This plate carries everything on a small classroom track robot. Datum: centre of its top face, x right as seen from the front, y rearward, mm.

- M3 studs of four motor brackets rise at x ±87, y ±71 and ±99; toe error at most 0.3°.
- M3 threads: (±81,−134.5), (±15,−113), (±40,0).
- Boards, M3, 12 above the top: corners of 78×58 about (−26,−19), 42×38 about (−19,65), 53×73 about (41,73), 35×35 about (40,−16) without the right front one.
- M2 threads: (76,7.5), (76,36.5). M2 clearance: (−45.5,−78.5), (29.5,−78.5).
- M3 clearance: (20,121), (50,121).
- Bushing for a 16 hole: (−19,101). Cable tie, 3.6×1.2: (−9.1,75), (3.1,75).

A crossbar bears on the straight front edge at y −140. Wheels begin at x ±125. Bare solder sits above and a phone antenna is stuck below. Load: 10 N at mid-deck. Dry rooms; 100 a year.

The plate must insulate and let radio through, which rules out metal. I choose 3 mm phenolic laminate, 200 x 280 mm, which stays 25 mm inside the wheels.

Between the studs, 174 mm apart, 10 N at the middle bends it by F L³/48EI, about 0.25 mm at 7 GPa over the full 280 mm width. The wheels push up at x ±135, 48 mm outside the studs, and that moment of 5 N x 48 mm adds M L²/8EI, 0.21 mm. Only the two axles carry the plate, 170 mm apart, so it also sags lengthwise by 0.33 mm, as a beam 200 mm wide. That makes about 0.8 mm in all.

Each bracket gets one 3.1 mm hole and one slot of 4 x 3.1 mm, long in the direction of travel. The slot takes up pitch error, and the 0.1 mm play over 28 mm holds toe within 0.2°.

Laminate this thin holds a cut thread poorly, so the M3 points are 4.2 mm holes for knurled steel nuts and standoffs, and the M2 threads are 3.7 mm holes. The cable tie passes through 4.2 mm holes too.

All holes are square to the face, so a router drills them and cuts the outline in one set-up. The tightest spot is at the crossbar's nuts, with 3.4 mm of laminate to the front edge.

CAD program (OpenSCAD, mm):

```openscad
// Deck.

$fn = 96;

DECK_W = 200;
DECK_L = 280;
DECK_T = 3;
DECK_CORNER = 1;
AXLE_Y = 85;
M3_CLEAR = 3.4;
M2_CLEAR = 2.4;
GROMMET_AT = [-19, 101];
GROMMET_HOLE = 16;
DECK_NUT_HOLE = 4.2;
SMALL_NUT_HOLE = 3.7;
BAR_T = 1.5;
BAR_FACE = -DECK_L / 2 - BAR_T;
BAR_SCREW_X = 81;
BAR_SCREW_IN = 7;
SHEET_T = 2;
BOLT_X = 87;
BOLT_PITCH = 28;
// in the deck: a close hole places each bracket and a slot squares it
STUD_HOLE = 3.1;
STUD_SLOT = 4;

function corners(w, h) = [for (sy = [-1, 1], sx = [-1, 1]) [sx * w / 2, sy * h / 2]];

CONTROL_AT = [-26, -19];
CONTROL_HOLES = corners(78, 58);
DRIVER_AT = [-19, 65];
DRIVER_HOLES = corners(42, 38);
MODEM_AT = [41, 73];
MODEM_HOLES = corners(53, 73);
GPS_AT = [40, -16];
GPS_HOLES = [[-17.5, -17.5], [-17.5, 17.5], [17.5, 17.5]];
BOARDS = [
    [CONTROL_AT, CONTROL_HOLES],
    [DRIVER_AT, DRIVER_HOLES],
    [MODEM_AT, MODEM_HOLES],
    [GPS_AT, GPS_HOLES],
];
STANDOFFS = [for (board = BOARDS) for (hole = board[1]) board[0] + hole];
LCD_AT = [-8, -63];
LCD_HOLES = corners(75, 31);
LCD_POSTS = [for (i = [0, 1]) LCD_AT + LCD_HOLES[i]];
BUZZER_AT = [76, 22];
BUZZER_EARS = 29;
BUZZER_SCREWS = [for (side = [-1, 1]) BUZZER_AT + [0, side * BUZZER_EARS / 2]];
SONAR_BACK = -129;
SPACER_L = 3;
SONAR_FACE = SONAR_BACK + SPACER_L;  // the bracket's front face
SONAR_SCREW_X = 15;
SONAR_SCREW_IN = 11;
CRADLE_SCREW_X = 40;
XT_AT = [-3, 70];
XT_NOSE = 5.5;
XT_BODY = 4.5;
TIE_HOLE_PITCH = 12.2;
TIE_AT = XT_AT + [0, (XT_NOSE + XT_BODY) / 2];
PANEL_X = 35;
PANEL_FACE = 133;
PANEL_SCREW_X = 15;
PANEL_SCREW_IN = 10;
WHEELS = [[-1, -AXLE_Y], [1, -AXLE_Y], [-1, AXLE_Y], [1, AXLE_Y]];
BAR_SCREWS = [for (side = [-1, 1]) [side * BAR_SCREW_X, BAR_FACE + BAR_SCREW_IN]];
SONAR_SCREWS = [for (side = [-1, 1]) [side * SONAR_SCREW_X, SONAR_FACE + SHEET_T + SONAR_SCREW_IN]];
CRADLE_SCREWS = [for (side = [-1, 1]) [side * CRADLE_SCREW_X, 0]];
PANEL_SCREWS = [for (side = [-1, 1]) [PANEL_X + side * PANEL_SCREW_X, PANEL_FACE - SHEET_T - PANEL_SCREW_IN]];
TIE_HOLES = [for (side = [-1, 1]) TIE_AT + [side * TIE_HOLE_PITCH / 2, 0]];
STUD_HOLES = [for (wheel = WHEELS) [wheel[0] * BOLT_X, wheel[1] - BOLT_PITCH / 2]];
STUD_SLOTS = [for (wheel = WHEELS) [wheel[0] * BOLT_X, wheel[1] + BOLT_PITCH / 2]];
DECK_NUT_HOLES = concat(BAR_SCREWS, SONAR_SCREWS, CRADLE_SCREWS, STANDOFFS);

module holes(places, d) {
    for (at = places)
        translate(at) circle(d = d);
}

module slot(length, width) {
    hull()
        for (side = [-1, 1])
            translate([0, side * (length - width) / 2]) circle(d = width);
}

module deck() {
    translate([0, 0, -DECK_T])
        linear_extrude(height = DECK_T)
            difference() {
                offset(r = DECK_CORNER) offset(delta = -DECK_CORNER)
                    square([DECK_W, DECK_L], center = true);
                holes(STUD_HOLES, STUD_HOLE);
                for (at = STUD_SLOTS)
                    translate(at) slot(STUD_SLOT, STUD_HOLE);
                holes(PANEL_SCREWS, M3_CLEAR);
                holes(LCD_POSTS, M2_CLEAR);
                holes(concat(DECK_NUT_HOLES, TIE_HOLES), DECK_NUT_HOLE);
                holes(BUZZER_SCREWS, SMALL_NUT_HOLE);
                holes([GROMMET_AT], GROMMET_HOLE);
            }
}

deck();
```
